Two extension springs pull a pair of robot forearms together, and this piece passes their pull to the back of one forearm's end. It rocks in a straight groove 3.2 mm wide across the back of a Ø25 round body; from that pivot line the springs hook on 34 mm forward, past the body's front, 7 mm to either side of its middle. Each spring is 13 mm across, of 1.8 mm wire, with open hooks whose mouths pass a 3 mm wire, and pulls 86 N. The springs must go on and off by hand at the line, the hall is dry, and a year's build takes 720.

A loop round the body does the job, so I bend it from 3 mm stainless spring wire, which fits the 3.2 mm groove. All six bends lie in one plane with the same 6 mm radius.

The back lies in the groove. The legs stand 33 mm apart on centre, which leaves 2.5 mm either side of the Ø25 body. They draw in toward the nose, where the springs hang.

The wire's two ends meet at the middle of the nose with a 2 mm gap. The springs don't go on through it: at the middle, a 13 mm coil would run into its neighbour. Their open hooks go over the wire at either side, so nothing has to be opened or closed.

The worst bending is in the legs, 9.5 mm outside each spring: 86 × 9.5 = 817 N mm, over 2.65 mm³, is about 310 MPa. The same moment reaches the 6 mm bends, where the curve raises the stress on the inside 1.23 times, to about 380 MPa, and the straight pull adds 86 / 7.07 = 12. About 390 MPa is still modest for spring wire.

CAD program (build123d, mm):

```python
"""Stirrup. Rocks about y; the springs hook on its two ends."""

from build123d import *

WIRE, WIRE_BEND = 3, 6
STIRRUP_HALF, STIRRUP_LEG, STIRRUP_L, STIRRUP_NOSE, STIRRUP_GAP = 16.5, 17, 34, 11.5, 2


def stirrup_corners():
    half = [(0, STIRRUP_HALF), (STIRRUP_LEG, STIRRUP_HALF), (STIRRUP_L, STIRRUP_NOSE), (STIRRUP_L, STIRRUP_GAP / 2)]
    return [(x, -y) for x, y in half[::-1]] + half


with BuildPart() as stirrup:
    with BuildLine() as path:
        FilletPolyline(*stirrup_corners(), radius=WIRE_BEND)
    with BuildSketch(Plane(origin=stirrup_corners()[0], z_dir=(0, -1, 0))):
        Circle(WIRE / 2)
    sweep(path=path.wire())

result = stirrup.part
```
